A machine's 14 mm shaft with a 5 mm key runs right through a gearbox and is driven over a length of 63 mm. This part connects it to a bronze gear ring: bore 28 mm, 14 mm wide, centred on the middle of that length, with a 5 mm keyway for a 5 x 5 x 12 mm key. The ring is pushed on from the right and must not shift. Two bearings of 25 mm bore and 8 mm width start 14 mm each side of the middle, and rubber seal lips run on 25 mm diameter outside them. Torque is 17 Nm either way at 28 rpm, with 1,000 N of radial load. Quantity: 50,000 a year.

Nothing here slides except the seal lips, so cheap cast iron will do. If the machine's key is only 30 mm long, it presses with 17 Nm / 7 mm = 2,430 N on 2 x 30 mm, or 40 MPa; the keyway is 2.3 mm deep, but 0.3 mm of that stays clear above the key.

The blank is sand cast solid, then turned, reamed and broached; the seats are ground, with run-outs at the bearing shoulders. The ring's seat is 28.03 mm, a 0.03 mm press fit, between a 33 mm collar on the left and a circlip groove on the right. The shoulder beyond the groove is 27.9 mm, so the ring slides over it freely.

The ring's key seat is 3 mm deep and lies opposite the shaft's keyway. That leaves 4 mm of iron under it; on the same side it would be 1.7 mm. Chamfered ends lead the seal lips on.

The model, in build123d:

```python
"""Hub."""

from build123d import *

EDGE = 0.5
OUT_D = 25
OUT_AT = 14
BEARING_GRIP = 0.01
END_PLAY = 0.1
UNDERCUT_W, UNDERCUT_DEEP = 2, 0.2  # run-outs for grinding
LEAD_IN, LEAD_IN_R = 0.7, 0.4  # 30 degree chamfers on the ends, for the seal lips
SPIGOT_END = 31.5
BORE_D, KEY_W, KEY_H = 14, 5, 2.3  # keyed hub 14, DIN 6885
RIM_W = 14
RIM_BORE = 28
RIM_GRIP = 0.03
RIM_CLIP_T = 1.5
RIM_GROOVE_D = 26.6
HUB_SHOULDER_D, HUB_COLLAR_D, HUB_COLLAR_W = 27.9, 33, 3
KEY_L, KEYSEAT_DEEP = 12, 3


def turned(*outline):
    """An outline of (radius, height) revolved about Z; a third number rounds that corner."""
    with BuildPart() as body:
        with BuildSketch(Plane.XZ) as section:
            Polygon(*[p[:2] for p in outline], align=None)
            for r, z, radius in (p for p in outline if len(p) == 3):
                fillet(section.vertices().sort_by_distance((r, z, 0))[0], radius)
        revolve(axis=Axis.Z)
    return body.part


def ring(bore, outside, width, z=0):
    return turned((bore / 2, z), (outside / 2, z), (outside / 2, z + width), (bore / 2, z + width))


def undercut(r, shoulder, stock):
    """The run-out for the grinding wheel where a journal meets its shoulder"""
    floor = r - stock - UNDERCUT_DEEP
    return [(r, shoulder + UNDERCUT_W), (floor, shoulder + UNDERCUT_W / 2), (floor, shoulder)]


def hub_outline(stock=0):
    """Left and right halves of the hub, each from its end to the collar; `stock` is left for grinding."""
    journal, shoulder, collar = (OUT_D + BEARING_GRIP) / 2 + stock, HUB_SHOULDER_D / 2, HUB_COLLAR_D / 2
    rim_seat, side = (RIM_BORE + RIM_GRIP) / 2 + stock, RIM_W / 2
    end = [(journal - LEAD_IN_R, SPIGOT_END), (journal, SPIGOT_END - LEAD_IN), *undercut(journal, OUT_AT, stock),
           (shoulder, OUT_AT)]
    left = [(r, -z) for r, z in end] + [(shoulder, -side - HUB_COLLAR_W), (collar, -side - HUB_COLLAR_W)]
    return left, end + [(shoulder, side), (rim_seat, side - EDGE), (rim_seat, -side), (collar, -side)]


left, right = hub_outline()
mouth = [(BORE_D / 2 + EDGE, SPIGOT_END), (BORE_D / 2, SPIGOT_END - 0.3)]
with BuildPart() as hub:
    add(turned(*left, *reversed(right), *mouth, *[(r, -z) for r, z in reversed(mouth)]))
    Box(BORE_D / 2 + KEY_H, KEY_W, 2 * SPIGOT_END, align=(Align.MIN, Align.CENTER, Align.CENTER), mode=Mode.SUBTRACT)
    add(ring(RIM_GROOVE_D, HUB_COLLAR_D, RIM_CLIP_T + END_PLAY, RIM_W / 2), mode=Mode.SUBTRACT)
    # Seat of the rim's key, opposite the output keyway
    with BuildSketch(Plane.YZ.offset(KEYSEAT_DEEP - RIM_BORE / 2)):
        SlotOverall(KEY_L, KEY_W, rotation=90)
    extrude(amount=-KEY_W, mode=Mode.SUBTRACT)

result = hub.part
```
